- Part: the side cover of a hub motor wheel, one on each side; 20,000 a year. It carries the turning rim on a fixed axle and keeps out dust and splashes (IP54).
- z is measured from the wheel's middle.
- Rim: face at z = 19, bore 88.40 to z = 15.8, six M4 threads on a 94 circle. The screws have 90 degree heads, 8.96 across. The tyre starts at 105 diameter.
- Bearing: 32 outside, 9 wide, z = 22 to 31. Its outer ring turns under the load, 343 N. The cover warms to about 70 C.
- Lip seal: 23 outside, 3 wide, beyond the bearing, on a 14.9 shaft. O-ring: 86 x 1.
- On one side a code wheel with a 37.04 bore and a 37 x 47 shim is carried round the bearing, the shim's back at z = 30.6.
- Fixed parts inside reach z = 28.2 between radii of 20 and 36, and z = 22.6 from there to 38. Under the bearing's housing, at radii of 16 to 18.7, they reach z = 21.
- A fork plate stands at z = 36.5.

Both sides get the same casting, in A380, so the bearing boss has the code wheel's seat and step even where they aren't used. A cone-shaped hat with 2.5 mm walls reaches over the fixed parts, and its slope releases from the die. It ends in a pad at z = 35.5, 1 mm from the fork plate. Six low ribs tie the boss to the hat.

Spigot, bearing seat and seal seat are turned in one chucking, so the bearing runs true to the rim. The spigot is 88.36, with 0.02 of play a side, and its groove squeezes the O-ring by a fifth. The bearing seat is 31.98, a press fit, because a loose ring would creep under a turning load. From 20 to 70 C the aluminium outgrows the steel ring by about 0.016, which leaves 0.004 of the 0.02 press, and nothing at the loose end of N7. So the ring goes in with retaining compound. The boss is 37 outside, which leaves 2.5 mm round the bearing.

The flange is 104 across, just inside the tyre, and 3.5 thick. The screw heads sink 0.1 below its face and still leave about 1 mm of straight hole under them.

The part in CadQuery (millimetres):

```python
"""Cover."""

import math

import cadquery as cq

RIM_HALF = 19
RIM_LAND_R = 44.2
SCREWS, SCREW_R, SCREW_START = 6, 47, 30
SCREW_HEAD_D = 8.96
SCREW_SINK = 0.1
FLANGE_R, FLANGE_T, FLANGE_EDGE = 52, 3.5, 0.3
FLANGE_Z = RIM_HALF + FLANGE_T
HAT_ROOT_R, HAT_TOP_R, HAT_H, HAT_EDGE, HAT_ROOT_EDGE = 41.6, 38.6, 12, 2.5, 0.8
HAT_Z = FLANGE_Z + HAT_H
PAD_R, PAD_H = 22, 1
PAD_Z = HAT_Z + PAD_H
COVER_WALL, COVER_FILLET, COVER_HOLE_R, COVER_SCREW_HOLE = 2.5, 1.5, 8, 4.5
CEILING_Z = HAT_Z - COVER_WALL
SPIGOT_R, SPIGOT_L, SPIGOT_LEAD = RIM_LAND_R - 0.02, 3, 0.3
SPIGOT_Z = RIM_HALF - SPIGOT_L
ORING_Z = 17.7
ORING_GROOVE_W = 1.3
ORING_GROOVE_R = 43.4
BOSS_R, BOSS_FOOT_R, BOSS_STEP_Z, LEAD = 18.5, 19.6, 30.6, 0.5
RIB_W, RIB_H, RIB_DRAFT = 2.4, 1.2, 8
BEARING_OD = 32
BEARING_W = 9
BEARING_Z = 22
BEARING_SEAT_R = (BEARING_OD - 0.02) / 2  # N7
BEARING_TOP = BEARING_Z + BEARING_W
BEARING_RELIEF_R, BEARING_RELIEF_H = 13.5, 0.5
SEAL_OD, SEAL_W = 23, 3
SEAL_Z = BEARING_TOP + BEARING_RELIEF_H
HUB_LEAD = 0.3


def section(points, fillets=()):
    """A profile (r, z) for a revolve; fillets are (corner, radius)."""
    profile = cq.Sketch().polygon([*points, points[0]])
    for corner, radius in fillets:
        profile = profile.reset().vertices(cq.selectors.NearestToPointSelector((*corner, 0))).fillet(radius)
    return profile.reset()


SCREW_ANGLES = [SCREW_START + k * 360 / SCREWS for k in range(SCREWS)]


def hat_inside(z):
    """Radius of the hat's inner cone at height z."""
    return HAT_ROOT_R - COVER_WALL - (z - FLANGE_Z) * (HAT_ROOT_R - HAT_TOP_R) / HAT_H


def cover_outside():
    """The cover's show side from the hat's root to the centre pad, and its fillets."""
    points = [(HAT_ROOT_R, FLANGE_Z), (HAT_TOP_R, HAT_Z), (PAD_R + 0.1, HAT_Z), (PAD_R, PAD_Z)]
    return points, [(points[0], HAT_ROOT_EDGE), (points[1], HAT_EDGE)]


def cover_inside():
    """The cast inside from the foot of the bearing boss to the hat's wall, and its fillets."""
    points = [(BOSS_FOOT_R, BOSS_STEP_Z), (BOSS_FOOT_R + 0.2, CEILING_Z), (hat_inside(CEILING_Z), CEILING_Z)]
    return points, [(points[1], 1), (points[2], COVER_FILLET)]


def cover_ribs():
    """Low ribs from the bearing boss to the hat's wall, one toward each screw."""
    low, high = CEILING_Z - RIB_H, CEILING_Z + 0.5
    root = RIB_W / 2
    crest = root - (high - low) * math.tan(math.radians(RIB_DRAFT))
    rib = (
        cq.Workplane("YZ")
        .workplane(offset=BOSS_FOOT_R - 0.5)
        .polyline([(-crest, low), (crest, low), (root, high), (-root, high)])
        .close()
        .extrude(hat_inside(CEILING_Z) + 1 - BOSS_FOOT_R + 0.5)
    )
    return [rib.rotate((0, 0, 0), (0, 0, 1), a) for a in SCREW_ANGLES]


def cover_bore():
    """The stepped bore from the centre hole to the end of the boss: seal seat, relief, bearing seat."""
    return [(COVER_HOLE_R, PAD_Z), (COVER_HOLE_R, SEAL_Z + SEAL_W), (SEAL_OD / 2, SEAL_Z + SEAL_W), (SEAL_OD / 2, SEAL_Z + SPIGOT_LEAD),
            (SEAL_OD / 2 + SPIGOT_LEAD, SEAL_Z), (BEARING_RELIEF_R, SEAL_Z), (BEARING_RELIEF_R, BEARING_TOP), (BEARING_SEAT_R, BEARING_TOP),
            (BEARING_SEAT_R, BEARING_Z + LEAD), (BEARING_SEAT_R + LEAD, BEARING_Z)]


def make_cover():
    (outside, outer_fillets), (inside, inner_fillets) = cover_outside(), cover_inside()
    low, high = ORING_Z - ORING_GROOVE_W / 2, ORING_Z + ORING_GROOVE_W / 2
    boss = [(BOSS_R - HUB_LEAD, BEARING_Z), (BOSS_R, BEARING_Z + HUB_LEAD), (BOSS_R, BOSS_STEP_Z)]
    spigot = [(hat_inside(SPIGOT_Z), SPIGOT_Z), (SPIGOT_R - SPIGOT_LEAD, SPIGOT_Z), (SPIGOT_R, SPIGOT_Z + SPIGOT_LEAD), (SPIGOT_R, low),
              (ORING_GROOVE_R, low), (ORING_GROOVE_R, high), (SPIGOT_R, high), (SPIGOT_R, RIM_HALF)]
    flange = [(FLANGE_R - FLANGE_EDGE, RIM_HALF), (FLANGE_R, RIM_HALF + FLANGE_EDGE), (FLANGE_R, FLANGE_Z - FLANGE_EDGE), (FLANGE_R - FLANGE_EDGE, FLANGE_Z)]
    profile = section(cover_bore() + boss + inside + spigot + flange + outside, outer_fillets + inner_fillets)
    cover = cq.Workplane("XZ").placeSketch(profile).revolve(360, (0, 0, 0), (0, 1, 0))
    for rib in cover_ribs():
        cover = cover.union(rib)
    return (
        cover.copyWorkplane(cq.Workplane("XY", origin=(0, 0, FLANGE_Z)))
        .polarArray(SCREW_R, SCREW_START, 360, SCREWS)
        .cskHole(COVER_SCREW_HOLE, SCREW_HEAD_D + 2 * SCREW_SINK, 90, depth=FLANGE_T + 0.2)
    )


result = make_cover()
```
